A robot's arm has a friction clutch: a plastic gear is squeezed between a shaft's flange and a loose pressure piece, which is yours to design. It must press evenly on the gear and turn with the shaft, never with the gear.

The flange opposite is 26 mm in diameter. The gear has a 10.1 mm bore, and its teeth begin at a diameter of 32 mm. The shaft is 10 mm in diameter with two flats 8.6 mm apart, which reach to just under the gear. On the other side two disc springs, 20 mm outside, press with 310 N. There are 2 mm between gear and springs.

The clutch slips at 1.5 N m, half of it on this face, whenever a child moves the arm. It runs dry, indoors. 400 a year.

A flat washer with a shaped hole is enough, so it is laser-cut from 2 mm sheet, which fills the gap. The hole is a 10.2 mm circle cut off by two straight sides 8.8 mm apart. That is 0.1 mm clear of the shaft on each side: it slides under the springs but can't turn, and carries its 0.75 N m on the flats.

The outside is 26 mm, like the flange opposite, so both faces of the gear rub over the same ring. The springs' 310 N then spreads over about 450 mm², or 0.7 MPa, mild for plastic.

I use stainless steel 304 because the rubbing face needs no plating that could wear off. Tumbling breaks the cut edges, which would otherwise scrape the gear.

The part in build123d (millimetres):

```python
"""Clutch washer."""

from build123d import *

SHEET = 2
CLUTCH_D = 26
CLUTCH_SEAT = 10
CLUTCH_FLATS = 8.6
BASE = (Align.CENTER, Align.CENTER, Align.MIN)


def rod(d, z0, z1, spots=((0, 0),), mode=Mode.ADD):
    with Locations(*[(x, y, min(z0, z1)) for x, y in spots]):
        Cylinder(d / 2, abs(z1 - z0), align=BASE, mode=mode)


with BuildPart() as washer:
    with BuildSketch() as bore:
        Circle(CLUTCH_SEAT / 2 + 0.1)
        Rectangle(CLUTCH_FLATS + 0.2, CLUTCH_D, mode=Mode.INTERSECT)
    extrude(amount=SHEET)
    keyed = washer.part
    rod(CLUTCH_D, 0, SHEET)
    add(keyed, mode=Mode.SUBTRACT)

result = washer.part
```
